- Job: houses the three planetary stages of a hand-held cable cutter and carries its motor. 3,000 a year.
- Datum: main gear axis, x toward the motor; z = 0 at the rear face, z = 47 at the front joint.
- Rear: a steel plate with a spigot 49.96 mm across and 1.5 mm long, held by four M4 screws on a 29.5 mm radius at 45°, 135°, 225° and 315°.
- Inside: a ring gear, knurled on its outside, 50.06 mm across and 34 mm long, pressed in from the rear; the gear stack needs depth up to z = 43.5.
- Front: a cover with four M3 screws on the same four axes, a 3 mm dowel at x = -30.5 and a 5 mm axle at x = 30.45, each entering about 3.5 mm. A sun gear 13.3 mm across passes through on the main axis.
- Motor at x = 53.45, face at z = 43.5: boss 13 mm, two M3 holes at y = ±12.5, at most 3 mm of screw inside, M3×6 screws.
- Load: 101 N m of gear reaction. Grease must stay in.

Ring-gear seat, motor face and cover joint must stay in line, so one body carries them all. I die-cast it in A380 aluminium: barrel, flange and ears come in one shot, with 1° of draft, and only seats, faces and holes are machined.

The barrel has a 50 mm bore, which grips the ring gear by 0.06 mm, and a wall of 2.8 mm at the open end. Four ears carry both sets of screws, M4 from the rear and M3 from the front. The 101 N m puts 101 / (4 × 0.0295) = 860 N across each rear screw's position.

A 3.5 mm flange closes the front and reaches out to the motor. Its screw holes are spot-faced 0.45 mm deep, so an M3×6 enters the motor by 2.95 mm. The sun passes through a 15 mm hole. The axle's hole is blind, in a boss behind the flange, so that no grease leaks there.

The part in CadQuery (millimetres):

```python
"""Gear case."""

from math import acos, cos, degrees, radians, sin, tan
import cadquery as cq

FINE, MOTOR_TEETH, FIRST_TEETH = 0.5, 19, 73
MODULE = 0.7
SUN_TEETH = 17
SECOND_TEETH = 70
AXLE_X = MODULE * (SUN_TEETH + SECOND_TEETH) / 2
MOTOR_X = AXLE_X + FINE * (MOTOR_TEETH + FIRST_TEETH) / 2
PIN_BORE = 5.03
JOINT_Y = 21
FLOOR_Y = 24.5
CASE_END = 68
RING_D = 50
BARREL_R = 27.8
FLANGE_R = 29
NOSE_R = 20
EAR_R = 4.2
BOLT_R = 29.5
CAST_DRAFT = 1
SUN_HOLE = 15
AXLE_BOSS = 9
AXLE_DEPTH = 4
SPOT_D = 6.2
SPOT_DEPTH = 0.45
MOTOR_BOSS = 13
MOTOR_SCREW = 12.5
LUG_BORE = 3.02
LUG_AT = (-30.5, 0)
LUG_R = 3.5


def slope(angle):
    return tan(radians(angle))


def polar(r, angle, at=(0, 0)):
    return at[0] + r * cos(radians(angle)), at[1] + r * sin(radians(angle))


def pear(big, small, reach, z):
    """An outline round two circles at height z, the small one at x = reach."""
    way = degrees(acos((big - small) / reach))
    return (
        cq.Workplane("XY", origin=(0, 0, z))
        .moveTo(*polar(big, -way))
        .lineTo(*polar(small, -way, (reach, 0)))
        .threePointArc((reach + small, 0), polar(small, way, (reach, 0)))
        .lineTo(*polar(big, way))
        .threePointArc((-big, 0), polar(big, -way))
        .close()
        .val()
    )


def drafted(at, r, low, high):
    """A round post of radius r at its low end, widening upwards by the draft."""
    top_r = r + (high - low) * slope(CAST_DRAFT)
    return cq.Workplane(obj=cq.Solid.makeCone(r, top_r, high - low, cq.Vector(*at, low)))


BOLTS = [polar(BOLT_R, 45 + 90 * k) for k in range(4)]
CASE_FLOOR = CASE_END - FLOOR_Y
CASE_L = CASE_END - JOINT_Y
EAR_FOOT = EAR_R + CASE_FLOOR * slope(CAST_DRAFT)


def case_casting():
    """Barrel with four ears, and the flange that carries the motor."""
    inset = (CASE_L - CASE_FLOOR) * slope(CAST_DRAFT)
    flange = cq.Solid.makeLoft(
        [
            pear(FLANGE_R - inset, NOSE_R - inset, MOTOR_X, CASE_FLOOR),
            pear(FLANGE_R, NOSE_R, MOTOR_X, CASE_L),
        ],
        True,
    )
    case = cq.Workplane(obj=flange)
    for bolt in BOLTS:
        case = case.union(drafted(bolt, EAR_FOOT + 0.2 - inset, CASE_FLOOR, CASE_L))
    case = case.union(drafted(LUG_AT, LUG_R - inset, CASE_FLOOR, CASE_L))
    for at, r, end in [((0, 0), BARREL_R, 0), *[(bolt, EAR_R, 0) for bolt in BOLTS], ((AXLE_X, 0), AXLE_BOSS / 2 - 0.7, CASE_FLOOR - 5)]:
        case = case.union(drafted(at, r + end * slope(CAST_DRAFT), end, CASE_FLOOR))
    return case


case = (
    case_casting()
    .cut(cq.Workplane("XY").circle(RING_D / 2).extrude(CASE_FLOOR))
    .copyWorkplane(cq.Workplane("XY", origin=(0, 0, CASE_L)))
    .pushPoints([(0, 0)])
    .hole(SUN_HOLE)
    .pushPoints([(MOTOR_X, 0)])
    .hole(MOTOR_BOSS + 0.1)
    .pushPoints([(MOTOR_X, -MOTOR_SCREW), (MOTOR_X, MOTOR_SCREW)])
    .cboreHole(3.4, SPOT_D, SPOT_DEPTH)  # the motor takes 3 mm of screw at most
    .pushPoints([(AXLE_X, 0)])
    .hole(PIN_BORE, AXLE_DEPTH + 1)
    .pushPoints(BOLTS)
    .hole(3, 12)
    .pushPoints([LUG_AT])
    .hole(LUG_BORE, FLOOR_Y - JOINT_Y + 0.5)
    .cut(cq.Workplane("XY").pushPoints(BOLTS).circle(4 / 2).extrude(13))
)

result = case
```
